When the two roof shells of an observatory close, their ridge beams must come in level, although the right one may arrive up to 15 mm too high. Both beams are welded aluminium boxes, 50 mm wide and 50 mm deep, whose undersides fall outward at 6°; shut, their facing lower edges stand 11 mm apart, and the part, fixed under the right beam, has to run in beneath the left one and bring the right one down to within about 10 mm of level. Allow 300 N upward on the right beam; along the ridge there is room for 900 mm, it works outdoors from -10 to 40 °C, and 12 are needed a year.

This is a guide that must catch a beam 15 mm out of line and lead it home, so it needs a ramp. I fold it from 3 mm aluminium 5052-H32, which can be welded under the beam. It is laser-cut and bent once.

A 44 mm flange lies on the right beam's underside. The lip leaves it near the beam's edge, slopes down at 33° to it, and reaches 40 mm past that edge. Its tip runs about 24 mm below the left beam's lower edge when the beams are level, so a beam 15 mm high still passes under. As the gap closes, the ramp draws the right beam down, and at the end about 8 mm of play remains.

The part is 220 mm long. With 300 N at the tip, 47 mm from the bend, the stress is 300 × 47 / 330 mm³ = 43 MPa.

The model, in build123d:

```python
"""Ridge hook. Under the right ridge beam; it runs in beneath the left one.
z = 0 is the right beam's underside, and x runs outward along it, so the model is drawn without the 6 degrees of fall."""

import math
from build123d import *

UP = (0, 0, 1)
EAST = (1, 0, 0)
REAR = (0, 1, 0)


def tan(a):
    return math.tan(math.radians(a))


def pm(*values):
    """Each value, minus and plus."""
    return [s * v for v in values for s in (-1, 1)]


RIDGE = -469  # the right beam's edge that faces the left one
LATCH_T = 3


def folded(corners, t, radius):
    """The section of a bent sheet, from the corners of its middle line and the inside radius (one, or one for each bend)."""
    spots = [Vector(*c) for c in corners]
    ways = [(b - a).normalized() for a, b in zip(spots, spots[1:])]
    lefts = [Vector(-w.Y, w.X) for w in ways]
    radii = radius if isinstance(radius, list) else [radius] * (len(spots) - 2)
    edges, ends = [], []
    for side in pm(t / 2):
        last = first = spots[0] + lefts[0] * side
        for k, r in enumerate(radii):
            turn = math.degrees(math.atan2(ways[k].cross(ways[k + 1]).Z, ways[k].dot(ways[k + 1])))
            back = (r + t / 2) * tan(abs(turn) / 2)
            a, b = spots[k + 1] - ways[k] * back + lefts[k] * side, spots[k + 1] + ways[k + 1] * back + lefts[k + 1] * side
            edges += [Edge.make_line(last, a)] if (a - last).length > 1e-6 else []
            edges.append(Edge.make_tangent_arc(a, ways[k], b))
            last = b
        edges.append(Edge.make_line(last, spots[-1] + lefts[-1] * side))
        ends.append((first, spots[-1] + lefts[-1] * side))
    return Face(Wire(edges + [Edge.make_line(a, b) for a, b in zip(*ends)]))


def pull(section, way, start, end):
    """Extrudes a section along x, y or z from start to end. It is drawn in (y, z), (x, z) or (x, y)."""
    plane = {"x": Plane.YZ.offset(start), "y": Plane.XZ.offset(-start), "z": Plane.XY.offset(start)}[way]
    extrude(plane * section, amount=end - start, dir={"x": EAST, "y": REAR, "z": UP}[way])


with BuildPart() as p:
    pull(folded([(RIDGE + 48, -LATCH_T / 2), (RIDGE + 4, -LATCH_T / 2), (RIDGE - 40, -30)], LATCH_T, 4), "y", -110, 110)

result = p.part
```
